A 7 kg battery stands in a tray and rises through an opening in a robot's deck. Something must hold it down, yet let a caretaker free it through a door at the rear.

- Datum: the deck's top face, on the middle plane.
- The battery is 160 wide and its top is 19.5 up. The opening is 168 wide.
- The deck has M5 nuts 100 to each side, near the battery's rear end.
- A foam pad, 150 x 30 and 8 thick, goes on the battery; it should be squeezed to 5.5.
- The tray's lips and the edges of the opening stop the battery from sliding and tilting.
- In a van, jolts lift the battery with 2 g, or 137 N.
- It is removed by hand with one hex key.
- 60 a year.

A plain bridge over the battery does it, with two screws that face up to the caretaker's key. I cut it from 3 mm mild steel, bend it four times and powder coat it. A woven strap would be cheaper, but slackens and gives the foam no set squeeze.

The bridge's underside is 25 above the deck. That leaves 25 - 19.5 = 5.5 over the battery, just what the pad asks. The legs stand 1.5 clear of the battery's sides. The feet run out to 110, with 5.5 holes at 100.

It is 30 wide, like the pad. If the whole jolt came at mid-span, the stress would be 137 x 166 / 4 / 45 mm³ = 126 MPa, about half of the steel's yield; the pad spreads it and lowers that further.

The model, in CadQuery:

```python
"""Battery strap."""

import cadquery as cq

WALL = 3  # of the robot's plastic rim, whose flat top lies on the deck
RIM = dict(z0=81, z1=186, half=255, lean=9.5, reach=12, rise=12)
LEDGE_Z = RIM["z1"]
PLATE, BEND_R, THIN = 3, 3, 1.5
CLEAR = {3: 3.4, 4: 4.5, 5: 5.5, 6: 6.6}
BASE_Z = 27
BASE_T = 4
BASE_TOP = BASE_Z + BASE_T
DECK_TOP = LEDGE_Z - WALL
BATTERY = (160, 200, 170)
BATTERY_Z = BASE_TOP + THIN
BATTERY_TOP = BATTERY_Z + BATTERY[2]
STRAP = (220, 30)
STRAP_Y = -20
PAD_SET = 5.5
STRAP_Z = BATTERY_TOP + PAD_SET


def both(*points):
    """The points, left then right of the middle plane."""
    return [(side * x, y) for x, y in points for side in (-1, 1)]


STRAP_SCREWS = both((STRAP[0] / 2 - 10, STRAP_Y))

end, leg, foot, top = STRAP[0] / 2, BATTERY[0] / 2 + PLATE, PLATE / 2, STRAP_Z - DECK_TOP + PLATE / 2
inside, outside = leg - PLATE / 2, leg + PLATE / 2
under, over = top - PLATE / 2, top + PLATE / 2

strap = (
    cq.Workplane("XZ")
    .polyline([
        (-end, PLATE), (-outside, PLATE), (-outside, over),
        (outside, over), (outside, PLATE), (end, PLATE),
        (end, 0), (inside, 0), (inside, under),
        (-inside, under), (-inside, 0), (-end, 0),
    ])
    .close()
    .extrude(STRAP[1] / 2, both=True)
)

# inner, then outer faces of the bends
strap = (
    strap.edges("|Y")
    .filter(lambda e: abs(e.Center().x) < end - 1 and foot < e.Center().z < top)
    .fillet(BEND_R)
)
strap = (
    strap.edges("|Y")
    .filter(lambda e: abs(e.Center().x) < end - 1 and not foot < e.Center().z < top)
    .fillet(BEND_R + PLATE)
)

screws = (
    cq.Workplane("XY", origin=(0, 0, -1))
    .pushPoints([(x, 0) for x, y in STRAP_SCREWS])
    .circle(CLEAR[5] / 2)
    .extrude(PLATE + 2)
)

result = strap.cut(screws)
```
